A plate reader's drawer runs on one miniature rail above a floor of 2 mm aluminium sheet. This part carries the rail and keeps it straight and in line with optics that stand on the same floor.

Datum: rail centre line, middle of the rail, top of the floor; seen from the front.

- Rail: 323 mm long, 15 mm wide, underside 11 mm up; eight M3 screws from above at 40 mm pitch.
- Two end blocks stand 12 mm up, at 170 mm ahead and behind. Each has M4 threads in its underside, 5 mm left and 21 mm right, whose screws come up through the floor.
- An M4 transport screw comes up 22 mm right and 14 mm behind, and climbs in a thread in this part.
- Room across: 13 mm left to 35 mm right.
- Load: 20 N down on the drawer, up to 131 mm left of the rail and 351 mm ahead.
- The floor can be reached from below.
- Yearly need: 1,000.

A 2 mm floor alone would let the rail follow every bend in it. So the rail gets a bar of its own: aluminium 6061-T6, 40 x 12 mm, sawn to 356 mm, then milled and drilled. Under the rail 11 mm remain, and a strip of that thickness is (11 / 2)³ = 166 times as stiff as the same width of floor.

The rail lies in a seat 1 mm deep and is pushed against its right edge, which makes it straight without a gauge. On the left 1 mm stays free. The seat is 9 mm longer than the rail, so the rail's square ends clear the 4.5 mm corners that the cutter leaves.

Two 3 mm dowels, 280 mm apart, set the bar's direction on the floor. At that distance, play in their holes turns it very little. Two M4 screws from below hold it down. The end blocks' screws pass through 4.5 mm holes and clamp the bar's ends as well. The transport screw has its own M4 thread through the full 12 mm.

The model, in CadQuery:

```python
"""Guide bed, in the plate reader's coordinates: x runs to the right, y to the rear.

The brief's datum lies at x = 53, y = 211, z = 22.
"""

import cadquery as cq


def span(size, middle=0):
    return middle - size / 2, middle + size / 2


SHEET = 2
FOOT_H = 20
FLOOR = FOOT_H + SHEET
M4 = 4.5
PRESS = 0.03  # interference of dowels
DOWEL_D = 3
OUT = 154
IN = 126
SLIDER_Y = 225
SLIDER_L = 44
BED_X = (41, 81)
BED_TOP = FLOOR + 12
SEAT = 1
BLOCK_T = 16
BLOCK_Y = SLIDER_Y - (SLIDER_L + BLOCK_T) / 2 - OUT, SLIDER_Y + (SLIDER_L + BLOCK_T) / 2 + IN
BED_Y, GUIDE_Y = (BLOCK_Y[0] - BLOCK_T / 2, BLOCK_Y[1] + BLOCK_T / 2), sum(BLOCK_Y) / 2
GUIDE_X = 53
GUIDE_L = 323
GUIDE_W = 15
GUIDE_PITCH = 40
GUIDE_SEAT = ((GUIDE_X - GUIDE_W / 2 - 1, GUIDE_X + GUIDE_W / 2), span(GUIDE_L + 9, GUIDE_Y))
LOCK_X = 75
THROAT_R = 4.5
BLOCK_FEET = BED_X[0] + 7, BED_X[1] - 7
BLOCK_SCREWS = [(x, y) for y in BLOCK_Y for x in BLOCK_FEET]
BED_SCREWS, BED_DOWELS = ([(BLOCK_FEET[1], y) for y in span(apart, GUIDE_Y)] for apart in (120, 280))
GUIDE_SCREWS = [(k - 3.5) * GUIDE_PITCH for k in range(8)]


def block(x, y, z):
    """A box between limits."""
    return cq.Workplane("XY", origin=(x[0], y[0], z[0])).box(
        x[1] - x[0], y[1] - y[0], z[1] - z[0], centered=False
    )


bed = block(BED_X, BED_Y, (FLOOR, BED_TOP))

# the rail lies against its right edge
bed = bed.cut(block(*GUIDE_SEAT, (BED_TOP - SEAT, BED_TOP)).edges("|Z").fillet(THROAT_R))

for places, d in (
    ([(GUIDE_X, GUIDE_Y + y) for y in GUIDE_SCREWS], 3),
    ([*BED_SCREWS, (LOCK_X, SLIDER_Y)], 4),
    (BLOCK_SCREWS, M4),
    (BED_DOWELS, DOWEL_D - PRESS),
):
    bed = bed.faces(">Z").workplane(origin=(0, 0, BED_TOP)).pushPoints(places).hole(d)

result = bed
```
